A screw clamps a small air piston to its rod. Datum is the seat under the screw's head. Ahead of it is a 2 mm web with a 3.4 mm clearance hole, then the rod, with an M3 thread 4.5 mm deep in a 7 mm hole. The head stands in a bore 5.8 mm across and 4 mm deep, reached from behind down the cylinder.

Air at 0.6 MPa must not leak past the screw, so the head has to carry a 4 x 1 mm O-ring against that bore. The piston pulls on the screw with up to 103 N, 120 times a minute, and the joint must never open. Tightening torque is 0.9 N·m. The yearly need is 2,000.

The tightening, not the air, sizes this screw. 0.9 N·m on M3 gives about 0.9 / (0.2 x 0.003) = 1,500 N, fifteen times the working pull. On the thread relief, 2.35 mm across, that is 346 MPa, too much for soft stainless. I use 420, turned from bar, then hardened and tempered.

The shank is 6 mm long, which puts 4 mm into the rod. The head is 5.7 mm across and 3 mm high, and a 4.2 mm groove leaves 0.8 mm for the 1 mm cord, a squeeze of 20%. A broached socket for a 2.5 mm key is 1.5 mm deep, so the screw can be driven from straight behind in a bore that has no room for a spanner.

The part in build123d (millimetres):

```python
"""Piston bolt."""

from math import radians, tan
from build123d import *

M3 = (3, 0.5, 2.5)
DRILL_POINT = 140
BREAK = 0.3  # chamfer at the tip of the thread
RECESS_D = 17
BOLT_SEAT_D = 5.8
BOLT_HEAD_D, BOLT_HEAD, BOLT_LEN, BOLT_RELIEF = BOLT_SEAT_D - 0.1, 3, 6, 1.5
BOLT_GROOVE_D, BOLT_GROOVE_Z, BOLT_GROOVE_W = 4.2, 0.7, 1.4
KEY, KEY_DEPTH, KEY_DRILL = 2.5, 1.5, 1.8
LEAD = 0.15  # chamfer on the head's edges


def point_height(d):
    return d / 2 / tan(radians(DRILL_POINT / 2))


def half_section(*corners):
    """The outline of a turned piece, as (diameter, z)."""
    with BuildSketch(Plane.XZ) as section:
        Polygon(*[(d / 2, z) for d, z in corners], align=None)
    return section.sketch


def drilled(d, depth):
    """A drilled hole along -z, with its point."""
    with BuildPart() as hole:
        revolve(half_section((0, 0), (d, 0), (d, -depth), (0, -depth - point_height(d))), Axis.Z)
    return hole.part


def groove(d, z, width):
    """The section of an outside groove down to d."""
    return half_section((d, z), (2 * RECESS_D, z), (2 * RECESS_D, z + width), (d, z + width))


def bolt_outline():
    """From the tip to the top of the head, without the grooves."""
    return [(M3[0] - 2 * BREAK, -BOLT_LEN), (M3[0], BREAK - BOLT_LEN), (M3[0], 0), (BOLT_HEAD_D - 2 * LEAD, 0), (BOLT_HEAD_D, LEAD), (BOLT_HEAD_D, BOLT_HEAD - LEAD), (BOLT_HEAD_D - 2 * LEAD, BOLT_HEAD)]


def thread_root(thread):
    return round(thread[0] - 1.3 * thread[1], 2)


with BuildPart() as bolt:
    revolve(half_section((0, -BOLT_LEN), *bolt_outline(), (0, BOLT_HEAD)), Axis.Z)
    revolve(groove(thread_root(M3), -BOLT_RELIEF, BOLT_RELIEF), Axis.Z, mode=Mode.SUBTRACT)
    revolve(groove(BOLT_GROOVE_D, BOLT_GROOVE_Z, BOLT_GROOVE_W), Axis.Z, mode=Mode.SUBTRACT)
    # Socket for a 2.5 mm hexagon key
    with Locations((0, 0, BOLT_HEAD)):
        add(drilled(KEY, KEY_DRILL), mode=Mode.SUBTRACT)
    with BuildSketch(Plane.XY.offset(BOLT_HEAD)):
        RegularPolygon(KEY / 2, 6, major_radius=False)
    extrude(amount=-KEY_DEPTH, mode=Mode.SUBTRACT)

result = bolt.part
```
